The paint booth has a sensor of its own that must recognise the far end of our robot track. It needs a steel target at least 50 × 50 mm, standing at 45° to the track. Taking the right-hand buffer's stud on the end plate as datum, the target's middle is 140 mm out from the plate's face, 175 mm toward the track's centre and 75 mm above the stud.

For mounting there is the M12 stud itself, which sticks out 25 mm; its washer and nut need 13.3 mm of that. Two M6 threads lie 41 mm above the stud, one 4 mm toward the centre and one 28 mm away from it. The plate's flat face runs from 50 mm inboard to 61 mm outboard of the stud and ends 67 mm above it. The target carries no load beyond an occasional knock. Twenty a year.

One folded plate can reach from the stud to the target, so I laser-cut it from S235 and bend it once by 45°. At 5 mm it is stiff enough for a blade this long, and it still leaves the stud 20 mm for a washer and nut that need 13.3 mm.

The foot is 85 mm wide and 150 mm high and lies flat on the plate. It has a 13.5 mm hole for the stud and two 6.6 mm holes for the M6 screws, so it cannot turn when the buffer's nut is tightened.

Beyond the fold the blade is 230 mm long. It rises as it goes and tapers from 150 mm to 82 mm at the tip, which saves weight where it would swing most and still covers the 50 mm square with room around it. The tip stands 166 mm out from the plate. Its corners are rounded to 10 mm, since people walk past them. The laser leaves the plate's edges square, and sharp enough to cut a passer-by, so they are broken by 0.5 mm all round, on both faces. The bend has a 5 mm inner radius.

The model, in CadQuery:

```python
"""End vane. It marks the track's far end for a sensor of the booth's own.

The origin is the fold's corner on the end plate's face, level with the buffer's stud and 35 mm from it toward the track's centre.
x points toward the centre, y up and z out from the plate.
"""

import math
import cadquery as cq

CLEAR = {4: 4.5, 6: 6.6, 8: 9, 10: 11, 12: 13.5, 16: 17.5, 20: 22}  # ISO 273
SIDES = (-1, 1)
BED_Z = 50
RAIL_X = 485
BUFFER_Z = 350
CAP_HOLES = [(s * x, 341) for s in SIDES for x in (481, 513)]
VANE_T, VANE_X, VANE_FOOT, VANE_KNEE, VANE_L, VANE_R = 5, 450, 85, 25, 230, 10
VANE_KNEE = 85 if VANE_KNEE is None else VANE_KNEE
VANE_ROOT, VANE_TIP = (-85, 65), (40, 122)
VANE_FOLD = 45
VANE_EDGE = 0.5  # the chamfer on the cut outline, which passers-by may touch
VANE_SCREWS, VANE_STUD = [(VANE_X - x, BED_Z + h - BUFFER_Z) for x, h in CAP_HOLES if x > 0], (VANE_X - RAIL_X, 0)


def vane_blade():
    """What lies beyond the knee, measured from the fold."""
    root, tip = (VANE_KNEE, VANE_ROOT[0]), (VANE_L, VANE_TIP[0])
    return (
        cq.Sketch()
        .polygon([root, tip, (VANE_L, VANE_TIP[1]), (VANE_KNEE, VANE_ROOT[1]), root])
        .vertices(">X")
        .fillet(VANE_R)
    )


fold = math.radians(VANE_FOLD)
way = cq.Vector(math.cos(fold), 0, math.sin(fold))
inward, mitre = cq.Vector(-math.sin(fold), 0, math.cos(fold)) * VANE_T, (-VANE_T * math.tan(fold / 2), VANE_T)
knee = way * VANE_KNEE
knee_in = knee + inward
middle = sum(VANE_ROOT) / 2

blade = cq.Workplane(cq.Plane((0, 0, 0), way, inward)).placeSketch(vane_blade()).extrude(VANE_T)
vane = (
    cq.Workplane("XZ", origin=(0, VANE_ROOT[1], 0))
    .polyline([(-VANE_FOOT, 0), (0, 0), (knee.x, knee.z), (knee_in.x, knee_in.z), mitre, (-VANE_FOOT, VANE_T)])
    .close()
    .extrude(VANE_ROOT[1] - VANE_ROOT[0])
    .edges(cq.selectors.NearestToPointSelector((0, middle, 0)))
    .fillet(2 * VANE_T)
    .edges(cq.selectors.NearestToPointSelector((mitre[0], middle, mitre[1])))
    .fillet(VANE_T)
    .union(blade)
)
folds = vane.edges("|Y").sort(lambda e: e.Center().x)[2:-2].vals()  # the bend's smooth lines, between the foot's end and the tip
vane = (
    vane.edges()
    .filter(lambda e: e not in folds and abs(e.Length() - VANE_T) > 0.01)
    .chamfer(VANE_EDGE)  # all but those and the edges through the plate
)
face = cq.Workplane("XY", origin=(0, 0, VANE_T))
vane = vane.copyWorkplane(face).pushPoints(VANE_SCREWS).hole(CLEAR[6], VANE_T)
vane = vane.copyWorkplane(face).pushPoints([VANE_STUD]).hole(CLEAR[12], VANE_T)

result = vane
```
